- Forms a seat on a rock breaker's arm for a pipe clamp, a shut-off valve or a grease block.
- Beneath: box plates of structural steel, 10 to 15 mm thick. They are highly stressed and must not be drilled.
- On top: a body with a foot of 30 × 50 mm, or 50 × 50 for the valve.
- Screws: two M6, 33 mm apart, reaching 6 to 9 mm below the foot.
- Load: a 22 mm oil pipe that shakes with the hammer's blows.
- The clamp is taken off and refitted in service.
- 780 a year.

The screws need thread, but the arm's plate may not be drilled, so all the thread has to lie in this piece. The longest screw reaches 9 mm down. I tap 10.5 deep and drill 12, and the drill's point ends at 13.5. A 15 mm plate leaves 1.5 mm of steel under it.

The holes are tapped after welding, which keeps spatter and heat away from the threads and puts the holes where the pipe needs them.

The blank is 30 × 53 mm: as wide as the clamp's foot, and 10 beyond each screw's centre. The corners are rounded to 4, so that the weld can run round without stopping. S355 matches the arm and welds to it directly. At 780 a year, a plain laser-cut rectangle is the cheapest form that does this.

The model, in build123d:

```python
"""Weld plate."""

import math
from build123d import *

clamp_size = (30, 50, 36)
clamp_screw_pitch = 33
weld_plate_t = 15
weld_plate_hole = (10.5, 12)  # tapped and drilled so deep: it ends short of the plate beneath
FLIP = Rot(180, 0, 0)


def section(profile):
    """The half section (r, z) of a round piece."""
    with BuildSketch(Plane.XZ) as sketch:
        Polygon(*profile, align=None)
    return sketch.sketch


def drill_point(d):
    return d / 2 / math.tan(math.radians(59))


def blind_hole(d, pitch, thread, drilling):
    """Tapped, along Z from its mouth."""
    core = (d - pitch) / 2
    return turned([(0, 0), (d / 2, 0), (d / 2, thread), (core, thread), (core, drilling), (0, drilling + drill_point(2 * core))])


def turned(profile):
    with BuildPart() as part:
        revolve(section(profile), Axis.Z)
    return part.part


clamp_screws = (-clamp_screw_pitch / 2, clamp_screw_pitch / 2)

with BuildPart() as part:
    with BuildSketch():
        RectangleRounded(clamp_size[0], clamp_screw_pitch + 20, 4)
    extrude(amount=weld_plate_t)
    with Locations(*[Pos(0, y, weld_plate_t) * FLIP for y in clamp_screws]):
        add(blind_hole(6, 1, *weld_plate_hole), mode=Mode.SUBTRACT)

result = part.part
```
